Visitors can touch this display drone, so each pair of its hand-spun propellers sits in a guard. The propellers should stay visible.

Datum: rotor axis, midway between the propellers; X points outward along the arm, Y to its left, Z up.

- Two propellers, 254 mm across, turn at Z ±27; their blades reach 5 mm above and below that.
- The neighbouring guards leave a radius of 175 mm.
- The arm passes through at Z -1.6: 30 mm round up to a shoulder at X -148.5, then an 18 mm spigot with level flats 15 mm apart.
- The hub's flat face is at X -152. It has a pocket 14.5 deep, 9.5 wide and 11.5 high at Y -32, top at Z 6, with an M3 screw from above 8.5 mm in. It also has an M3 thread along X at Y 46, Z -9.
- A hand may press down with 20 N anywhere.
- Ten a year, indoors.

To keep the propellers in view, the guard is two slim rings and not a drum. They are 300 and 294 mm across, 13 mm wide and 4 mm thick, with 50 mm between them, level with the blades. The smaller one clears the blade tips by 7 mm. Two waisted posts, 80° either side of the arm's line, tie them together and flare into both rings.

PA12 is sintered flat, so the layers run round the rings and there is no seam. It also gives before it breaks, which matters here: a 20 N press at the outer edge bends the ring by centimetres, and its strength there is still to be tested.

Toward the hub the rings run into a web with walls of 1.2 mm or a little more, hollow from behind except for its bosses and a rib. The arm's shoulder seats in it. A tab of 14 x 9 x 11 mm enters the hub's pocket and takes one screw from above; the second screw lies on the other side of the arm, in an oblong recess.

CAD program (build123d, mm):

```python
"""Guard right."""

import functools
import math
from build123d import *

def sin(degrees):
    return math.sin(math.radians(degrees))


def cos(degrees):
    return math.cos(math.radians(degrees))


def polar(radius, degrees, about=(0, 0)):
    return (about[0] + radius * cos(degrees), about[1] + radius * sin(degrees))


M3_CLEAR = 3.4
INSERT_D = 4
INSERT_L = 6
INSERT_HOLE = 8.5
LEAD_IN = 0.4
PLAY = 0.3
SINTER_PLAY = 0.5
WALL = 1.2
EDGE = 0.8
ROTOR_REACH = 255
ARM_ANGLE = 44
ROTOR = polar(ROTOR_REACH, ARM_ANGLE)
GUARD_D, UPPER_RING_D, RING_WIDTH, RING_T, RING_PITCH = 300, 294, 13, 4, 54
POST_ANGLE = 80
POST = [  # height, half angle, radius, thickness
    (-28, 10.5, 143, 8), (-24.5, 7.8, 145, 10), (-17, 4.9, 149, 11), (-8, 3.2, 151.5, 11), (2, 2.7, 152, 11), (11, 3.1, 150.5, 11), (18, 4.4, 147, 11), (24.5, 7.6, 142.5, 10), (28, 10.5, 140, 8)]
POST_FOOT = [(-26.5, 16, 143.5, 8), (-25, 12.6, 144.4, 9.4), (-24, 10.4, 145, 10), (-22.5, 8.4, 146, 10.5), (-20, 6.4, 147.5, 11)]  # it flows into the lower ring
POST_HEAD = [(21, 5.6, 145, 11), (23, 7.2, 143.5, 10.5), (24.2, 8.9, 142.6, 10.2), (25, 10.5, 142, 10), (26.5, 14, 140.5, 9)]  # and into the upper one
WEB_ANGLE = 17  # the root web is a post that is so much wider each way
WEB_BLENDS = [  # from the web's flanks into the lower and the upper ring
    [(-26.5, 18, 143.5, 8), (-25, 14, 144, 9), (-24, 11.6, 144.8, 9), (-22.5, 9.2, 146, 9), (-20, 6.8, 147.5, 9), (-17, 4.8, 149, 9)],
    [(18, 4.3, 147, 9), (21, 6.2, 145, 9), (23, 8.4, 143.6, 9), (24, 10.2, 142.5, 9), (25, 12.8, 141.4, 9), (26.5, 17, 140.5, 8)]]
WEB_BLEND_START = 9  # inside the web
ARM_ROOT_D = 30
ARM_SHOULDER = 148.5
ARM_DROP = 1.6
SPIGOT_D = 18
SPIGOT_FLAT = 7.5
SPIGOT_TOP = SPIGOT_FLAT - ARM_DROP
HUB_BOTTOM, HUB_REACH = -29, 103
HUB_FLARE = [(142, 28.5), (153, 22.5), (170, 14), (200, 5), (256, 0)]  # its top: distance from the nearest rotor, height
HUB_WAIST, HUB_SIDE, HUB_FRONT, HUB_NOTCH = (76, 94), (96, 24), (30, 106), (31, 80)  # its plan
HUB_TUCK = [12, 5, 1, 0, 1, 4, 8, 11, 12]  # how far its flanks draw in, at the heights of POST
GUARD_RECESS = (15, 10)  # oblong, toward the arm
GUARD_SCREW, GUARD_SCREW_L = (46, -9), 12  # beside the arm, height
TAB, TAB_Y, TAB_TOP, TAB_SCREW_AT, TAB_RIB = (14, 9, 11), -32, 6, 8.5, 4  # the guard's tab in the hub: length, width, height


def bore(at, way, d, depth, mode=Mode.SUBTRACT):
    """A round hole (or, added, a boss) from a point along a direction."""
    add(Solid.make_cylinder(d / 2, depth, Plane(origin=at, z_dir=way)), mode=mode)


def lead_in(at, way, d, mode=Mode.SUBTRACT):
    """The chamfer at the mouth of a hole."""
    add(Solid.make_cone(d / 2 + LEAD_IN, d / 2, LEAD_IN, Plane(origin=at, z_dir=way)), mode=mode)


def socket(at, way, d, depth, mode=Mode.SUBTRACT):
    """A round hole with a lead-in."""
    bore(at, way, d, depth, mode)
    lead_in(at, way, d, mode)


def post(rows):
    """A waisted post between the rings, or one end of it, about +X."""
    wires = []
    for z, half, radius, thick in rows:
        inner, outer, tip = radius - thick / 2, radius + thick / 2, half + math.degrees(thick / 2 / radius)
        spot = lambda r, a: Vector(*polar(r, a), z)
        along = lambda a: Vector(-sin(a), cos(a), 0)
        wires.append(Wire([Edge.make_three_point_arc(spot(outer, -half), spot(outer, 0), spot(outer, half)),
                           Edge.make_spline([spot(outer, half), spot(radius, tip), spot(inner, half)], [along(half), -along(half)], scale=False),
                           Edge.make_three_point_arc(spot(inner, half), spot(inner, 0), spot(inner, -half)),
                           Edge.make_spline([spot(inner, -half), spot(radius, -tip), spot(outer, -half)], [-along(-half), along(-half)], scale=False)]))
    return Solid.make_loft(wires)


@functools.cache
def saddle(wall=0.0):
    """The quarter of the hub at +X, +Y, which flows into the root web of its guard; with wall, the room inside."""
    wires, inward = [], ARM_ANGLE + 180
    for (z, half, radius, thick), tuck in zip(POST, HUB_TUCK):
        z = HUB_BOTTOM + wall if z == POST[0][0] else z
        half, inner, outer = half + WEB_ANGLE, radius - thick / 2, radius + thick / 2
        spot = lambda r, a: Vector(*polar(r, inward + a, ROTOR), z)
        flanks = []
        for s, middle, end, way in ((1, polar(tuck / 2, 125, HUB_SIDE), (HUB_WAIST[0] - tuck, 0), (0, -1, 0)), (-1, polar(0.8 * tuck, -20, HUB_FRONT), (0, HUB_WAIST[1] - tuck), (-1, 0, 0))):
            along = Vector(-sin(inward + s * half), cos(inward + s * half), 0) * s
            points = [spot(inner, s * half), spot(radius, s * (half + math.degrees(thick / 2 / radius))), spot(outer + 0.5, s * half), Vector(*middle, z), Vector(*end, z)]
            flank = Edge.make_spline(points, [along, Vector(way)], scale=False)
            if wall:
                steps = (0, 0.04, 0.08, 0.12, 0.17, 0.25, 0.4, 0.6, 0.8, 1)
                flank = Edge.make_spline([flank @ t + (flank % t).cross(Vector(0, 0, s * 1.35 * wall)) for t in steps], [along, Vector(way)], scale=False)
            flanks.append(flank)
        side, front = flanks
        wires.append(Wire([Edge.make_three_point_arc(front @ 0, spot(inner + 1.35 * wall, 0), side @ 0), side, Edge.make_line(side @ 1, (0, 0, z)), Edge.make_line((0, 0, z), front @ 1), front]))
    with BuildPart() as quarter:
        add(Solid.make_loft(wires))
        with BuildSketch(Plane(origin=(*ROTOR, 0), x_dir=(1, 0, 0), z_dir=(0, -1, 0))):
            with BuildLine():
                top = Spline(*[(r, z - 1.1 * wall) for r, z in HUB_FLARE])
                Polyline(top @ 1, (HUB_FLARE[-1][0], RING_PITCH), (120, RING_PITCH), (120, (top @ 0).Y), top @ 0)
            make_face()
        revolve(axis=Axis((*ROTOR, 0), (0, 0, 1)), mode=Mode.SUBTRACT)
        with Locations((0, HUB_NOTCH[1] - wall, 0)):
            Box(2 * (HUB_NOTCH[0] + wall), 60, 2 * RING_PITCH, align=(Align.CENTER, Align.MIN, Align.CENTER), mode=Mode.SUBTRACT)
    return quarter.part


ARM_FRAME = Pos(*ROTOR) * Rot(0, 0, ARM_ANGLE)  # of the rear right rotor: X runs outward along the arm
GUARD_JOINT = HUB_REACH - ROTOR_REACH


def spigot_socket(start, end):
    """The keyed socket for an arm's spigot, in the arm's frame. A screw in the hub draws the spigot up against the roof, so the flats have their play below."""
    with BuildSketch(Plane.YZ.offset(start)) as keyed:
        with Locations((0, -ARM_DROP)):
            Circle((SPIGOT_D + SINTER_PLAY) / 2)
        with Locations((0, SPIGOT_TOP)):
            Rectangle(2 * SPIGOT_D, 2 * SPIGOT_FLAT + SINTER_PLAY, align=(Align.CENTER, Align.MAX), mode=Mode.INTERSECT)
    return Solid.extrude(keyed.sketch.face(), (end - start, 0, 0))


@functools.cache
def make_guard_right():
    recess = (GUARD_SCREW[0] - (GUARD_RECESS[0] - GUARD_RECESS[1]) / 2, GUARD_SCREW[1])
    with BuildPart() as pocket:  # the web is hollow from behind, but for its bosses and a rib
        add(saddle(WALL).moved(ARM_FRAME.inverse()))
        bore((GUARD_JOINT - 1, 0, -ARM_DROP), (1, 0, 0), ARM_ROOT_D + 4, 40)
        with BuildSketch(Plane.YZ.offset(GUARD_JOINT - 1)):
            with Locations(recess):
                SlotOverall(*(size + 3 for size in GUARD_RECESS))
        extrude(amount=40, mode=Mode.SUBTRACT)
        with Locations((GUARD_JOINT, TAB_Y, TAB_TOP - TAB[2] / 2)):
            Box(80, *TAB[1:], mode=Mode.SUBTRACT)
            Box(80, TAB_RIB, 2 * RING_PITCH, mode=Mode.SUBTRACT)
    with BuildPart() as tab:
        with Locations((GUARD_JOINT, TAB_Y, TAB_TOP)):
            Box(*TAB, align=(Align.MAX, Align.CENTER, Align.MAX))
        chamfer(tab.edges().group_by(Axis.X)[0], EDGE)
        socket((GUARD_JOINT - TAB_SCREW_AT, TAB_Y, TAB_TOP), (0, 0, -1), INSERT_D, INSERT_HOLE)
    with BuildPart() as guard:
        with BuildSketch(Plane.XZ):
            with Locations(((GUARD_D - RING_WIDTH) / 2, -RING_PITCH / 2), ((UPPER_RING_D - RING_WIDTH) / 2, RING_PITCH / 2)):
                RectangleRounded(RING_WIDTH, RING_T, RING_T / 2 - 0.2)
        revolve(axis=Axis.Z)
        for angle in (POST_ANGLE, -POST_ANGLE):
            add(post([*POST_FOOT, *POST[2:-2], *POST_HEAD]).rotate(Axis.Z, angle))
        add(saddle().moved(ARM_FRAME.inverse()).split(Plane.YZ.offset(GUARD_JOINT)) - pocket.part)
        for rows in WEB_BLENDS:
            blend = post(rows).split(Plane.XZ.offset(WEB_BLEND_START)).rotate(Axis.Z, 180 - WEB_ANGLE)
            add([blend, blend.mirror(Plane.XZ)])
        # seat and keyed socket of the arm
        bore((-ARM_SHOULDER, 0, -ARM_DROP), (1, 0, 0), ARM_ROOT_D + 2 * PLAY, 10)
        add(spigot_socket(GUARD_JOINT, -ARM_SHOULDER), mode=Mode.SUBTRACT)
        lead_in((-ARM_SHOULDER, 0, -ARM_DROP), (-1, 0, 0), SPIGOT_D + SINTER_PLAY)
        # the screw beside the arm, and the tab that a second one holds from above
        bore((GUARD_JOINT, *GUARD_SCREW), (1, 0, 0), M3_CLEAR, 10)
        with BuildSketch(Plane.YZ.offset(GUARD_JOINT + GUARD_SCREW_L - INSERT_L)):
            with Locations(recess):
                SlotOverall(*GUARD_RECESS)
        extrude(amount=25, mode=Mode.SUBTRACT)
        add(tab.part)
    return guard.part


result = make_guard_right()
```
